If a lift's chain breaks, a lever 6 mm thick swings this pawl into two toothed racks and the pawl stops the fall. The racks stand either side of the lever's mid-plane, each from 22 to 28 mm out; their teeth have flat tops 40 mm apart, with gaps 13 mm deep that narrow to 22 mm high at the root. Carriage and film roll weigh 95 kg and may have dropped 50 mm by then. The pawl is fixed in the lever and lies idle for years in a dry hall; 150 a year.

A round pin meets the teeth the same way at any angle of the lever, and needs only a lathe. It is 14 mm S355 bar, 60 mm long, chamfered at both ends, welded into the lever and zinc plated with it.

The length covers both racks with 2 mm to spare on each side. The diameter enters the 22 mm root of a gap with 8 mm of room, so the pin drops in while the carriage is moving.

At rest each rack carries 466 N, 22 mm from the lever's face: 466 x 22 / 269 mm³ = 38 MPa. Yield therefore comes at about nine times the weight. A stop from 50 mm exceeds that unless the parts around it spring by about 14 mm: 2 x (50 + 14) / 14 = 9. They are stiffer than that, so I expect the pin to bend as it takes up the fall. That has to be tested, and lever and pawl are replaced after any catch.

The part in OpenSCAD (millimetres):

```openscad
// Catch pawl, along z from one end; the lever's mid-plane lies at z = 30.

$fn = 96;

PAWL_D = 14;
PAWL_L = 60;

// A pin from z = 0 up, with a lead-in on the edge at each end.
module turned(d, length, lead = 0.5) {
    rotate_extrude()
        polygon([
            [0, 0],
            [d / 2 - lead, 0],
            [d / 2, lead],
            [d / 2, length - lead],
            [d / 2 - lead, length],
            [0, length]
        ]);
}

turned(PAWL_D, PAWL_L);
```
